This plate closes the rear end of a robot's sliding arm and holds the fixed bearings of the ball screw inside. Positions are from the screw's axis, across and up. The arm's end is 90 mm wide and reaches 54 mm up. It has M6 threads at (±31, -7) and (±31, 41), and 5 mm dowels at (±28, -17) that stand out 8 mm. Guide rails pass below, 35 mm under the axis. The bearings are a pair of 12 x 28 x 8 mm, with a shim behind them, nominally 0.5 mm and chosen at assembly so that the outer rings are nipped by 0.02 mm. A motor mount with a 90 x 60 mm foot centred on the axis bolts on at (±37, ±20) with M6, and has a recess 2.5 mm deep for the end of the stack. Thrust is 0.72 kN in service and 2.2 kN at peak, both ways. We build 20 a year.

Bearings and shim stack to 16.5 mm, and the motor mount takes 2.5, so the plate needs a 14 mm deep bore. Behind it I leave a 6 mm floor with a 24 mm hole, which makes the plate 20 mm thick. At 2.2 kN the floor's rim shears at about 4 MPa. Thrust the other way goes through the shim into the mount.

The plate is milled from 6061-T6 and anodised. The 28 mm bore is made to H7. The dowel holes are reamed to 5.03 mm, so the plate slips over its pins and puts the bearings on the screw's axis without adjustment.

Two of the arm's screws lie under the motor mount, so all four heads are sunk 7 mm. The mount's own M6 threads go right through the plate.

The outline follows the arm, 90 mm wide, but stops 34.5 mm below the axis. That leaves 0.5 mm over the guide rails.

The model, in CadQuery:

```python
"""Arm end plate."""

import cadquery as cq

SIDES = (-1, 1)
CLEAR = {4: 4.5, 5: 5.5, 6: 6.6, 8: 9, 10: 11, 12: 13}  # ISO 273, medium
COUNTERBORE = {4: 8, 5: 9.5, 6: 11, 8: 14}
DOWEL_SLIP = 5.03
LEAD_IN = 0.5
CELL = 45
BEAM_Z = 1050
BEAM_TOP = BEAM_Z + CELL
RAIL_20 = dict(w=20, h=17.5, m=5, hole=6, head=9.5, sink=8.5, top=30, block=(44, 77.5, 50.5), holes=(36, 32), gap=4.6)
SEAT_DEEP = 1
X_SEAT_Z = BEAM_TOP - SEAT_DEEP
CAR_T = 25
CAR_Z = X_SEAT_Z + RAIL_20["top"] - SEAT_DEEP
CAR_TOP = CAR_Z + CAR_T
ARM = 90
Y_BLOCK_Z = CAR_TOP - SEAT_DEEP
Y_SEAT_Z = Y_BLOCK_Z + RAIL_20["top"]
ARM_Z = Y_SEAT_Z - SEAT_DEEP
Y_SCREW_Z = ARM_Z + 36
PLATE_T = 20
ARM_END_HOLES, END_DOWELS = [(i * 31, v) for i in SIDES for v in (-7, 41)], [(i * 28, -17) for i in SIDES]
FIXED_BEARING = (12, 28, 8)
FIXED_FLOOR = 6
BEARING_CLEAR = 24
LANTERN_HOLES = [(i * 37, j * 20) for i in SIDES for j in SIDES]
END_SINK = 7


def fixed_end(ys, end_holes):
    """End plate that holds a screw's pair of bearings and carries its lantern."""
    return (
        cq.Workplane("XY")
        .center(0, sum(ys) / 2)
        .box(ARM, ys[1] - ys[0], PLATE_T, centered=(True, True, False))
        .edges("|Z")
        .fillet(2)
        .faces(">Z")
        .workplane(origin=(0, 0, PLATE_T))
        .tag("top")
        # bearing bore, with a lead-in
        .cboreHole(BEARING_CLEAR, FIXED_BEARING[1], PLATE_T - FIXED_FLOOR)
        .faces(">Z")
        .edges("%CIRCLE")
        .edges(cq.selectors.RadiusNthSelector(-1))
        .chamfer(LEAD_IN)
        # M6 screws into the arm
        .workplaneFromTagged("top")
        .pushPoints(end_holes)
        .cboreHole(CLEAR[6], COUNTERBORE[6], END_SINK)
        # M6 threads for the lantern
        .workplaneFromTagged("top")
        .pushPoints(LANTERN_HOLES)
        .hole(6)
        # dowels
        .workplaneFromTagged("top")
        .pushPoints(END_DOWELS)
        .hole(DOWEL_SLIP)
    )


ARM_PLATE_LOW = Y_SEAT_Z + 0.5 - Y_SCREW_Z  # the rails pass under the arm's plates

result = fixed_end((ARM_PLATE_LOW, ARM_Z + ARM - Y_SCREW_Z), ARM_END_HOLES)
```
